This bar keeps the tool of a hand-moved parallelogram arm upright. Its pivots are 450 mm apart and must match the arm's other bar within 0.05 mm. Datum: the base pivot, X along the bar.

At X 0 it swings 45 degrees each way in a 22 mm slot, with 17 mm free behind the pivot. At X 450 it works in a 12 mm slot, which is 20 mm deep beyond the pin; the slot's mouth is 30 mm before the pin. Pins are 10 mm. Bushes 10 x 14 x 10 are bought: two at the base, one at the end. Washers 26 x 14.5 x 1.5 go on both sides of each pivot.

A guard tab, 7 mm wide, stands upright 27 mm ahead of the base pivot. Near both ends of the swing it overlaps the bar's underside by up to 6.5 mm.

At the lower stop a 20 mm buffer bears on the underside at X 46 with 1.4 kN, while a hand pushes the far end. Mass costs counterweight. Fifty a year.

Low mass and an exact centre distance decide this bar. I saw it from 30 x 20 mm 6061 flat bar, which is a stock section, and ream both pivots in the jig that serves the other bar.

The far end must enter a 12 mm slot, so it is milled to a 10 mm tongue that runs 60 mm back from the pin. It then swells to full thickness over 22 mm, with no shoulder that could nip a finger. The ends are round at 15 mm radius, which leaves 2 mm behind the base pivot and 5 mm beyond the end one.

Washer recesses 0.7 mm deep let each washer stand 0.8 mm out, 0.2 mm short of its cheek.

A groove in the underside, 8 mm wide and 7.5 mm deep, takes the guard tab from X 16 to 64. At the buffer the bar carries 1400 x 46 x 404 / 450 = 58,000 N mm. The grooved section has about 2,230 mm3, so the stress is 26 MPa.

The part in FreeCAD (millimetres):

```python
"""Upper bar."""

import FreeCAD as App
import Part
from FreeCAD import Vector

BAR_LENGTH = 450
LEAD_IN = 0.5  # chamfer on bores
TAB_GROOVE, TAB_GROOVE_DEPTH, TAB_GROOVE_ENDS = 8, 7.5, (20, 60)  # the guard tab dips into the underside near both stops
BAR_DEPTH, BAR_THICK = 30, 20
TONGUE = 10  # bars and end link are equally thick, so each bar ends in a round tongue
TONGUE_LENGTH, TAPER = 60, 22  # from the pin; it then swells to the full bar with no shoulder that could nip a finger
BUSH_SEAT = 14
WASHER_D = 26
WASHER_SEAT, SEAT_PLAY = 0.7, 0.3  # leaves 0.2 between each washer and its cheek
NEAR, FAR = Vector(0, -1, 0), Vector(0, 1, 0)


def slot(start, end, width, across):
    """A face with round ends, centred on start and end."""
    side = across * (width / 2)
    along = (end - start).normalize() * (width / 2)
    return Part.Face(Part.Wire([
        Part.LineSegment(start - side, end - side).toShape(),
        Part.Arc(end - side, end + along, end + side).toShape(),
        Part.LineSegment(end + side, start + side).toShape(),
        Part.Arc(start + side, start - along, start - side).toShape(),
    ]))


def beside_tongue():
    """What is cut from both sides of a bar's front end, seen from above."""
    root, end = BAR_LENGTH - TONGUE_LENGTH, BAR_LENGTH + BAR_DEPTH
    waste = []
    for side in (-1, 1):
        points = [(root - TAPER, BAR_THICK / 2), (root, TONGUE / 2), (end, TONGUE / 2), (end, BAR_THICK / 2)]
        corners = [Vector(x, side * y, -BAR_DEPTH) for x, y in points]
        face = Part.Face(Part.makePolygon(corners + corners[:1]))
        waste.append(face.extrude(Vector(0, 0, 2 * BAR_DEPTH)))
    return waste


def bush_seat(bar, x, thick, recess_d, recess):
    """A pivot in a bar: on each side a recess for what bears sideways, and the hole for the bushes."""
    for way in (NEAR, FAR):
        face = Vector(x, 0, 0) + way * (thick / 2)
        bar = bar.cut(Part.makeCylinder((recess_d + SEAT_PLAY) / 2, recess, face, way * -1))
    bar = bar.cut(Part.makeCylinder(BUSH_SEAT / 2, thick, Vector(x, -thick / 2, 0), FAR))
    for way in (NEAR, FAR):
        mouth = Vector(x, 0, 0) + way * (thick / 2 - recess)
        bar = bar.cut(Part.makeCone(BUSH_SEAT / 2 + LEAD_IN, BUSH_SEAT / 2, LEAD_IN, mouth, way * -1))
    return bar


def underside_groove(ends, y, width, depth):
    """A groove with round ends along a bar."""
    start, end = [Vector(x, y, -BAR_DEPTH / 2) for x in ends]
    return slot(start, end, width, Vector(0, 1, 0)).extrude(Vector(0, 0, depth))


profile = slot(Vector(0, -BAR_THICK / 2, 0), Vector(BAR_LENGTH, -BAR_THICK / 2, 0), BAR_DEPTH, Vector(0, 0, 1))
part = profile.extrude(Vector(0, BAR_THICK, 0))
for waste in beside_tongue():
    part = part.cut(waste)
part = bush_seat(part, BAR_LENGTH, TONGUE, WASHER_D, WASHER_SEAT)
part = bush_seat(part, 0, BAR_THICK, WASHER_D, WASHER_SEAT)
part = part.cut(underside_groove(TAB_GROOVE_ENDS, 0, TAB_GROOVE, TAB_GROOVE_DEPTH))

result = part.removeSplitter()
Part.show(result)
```
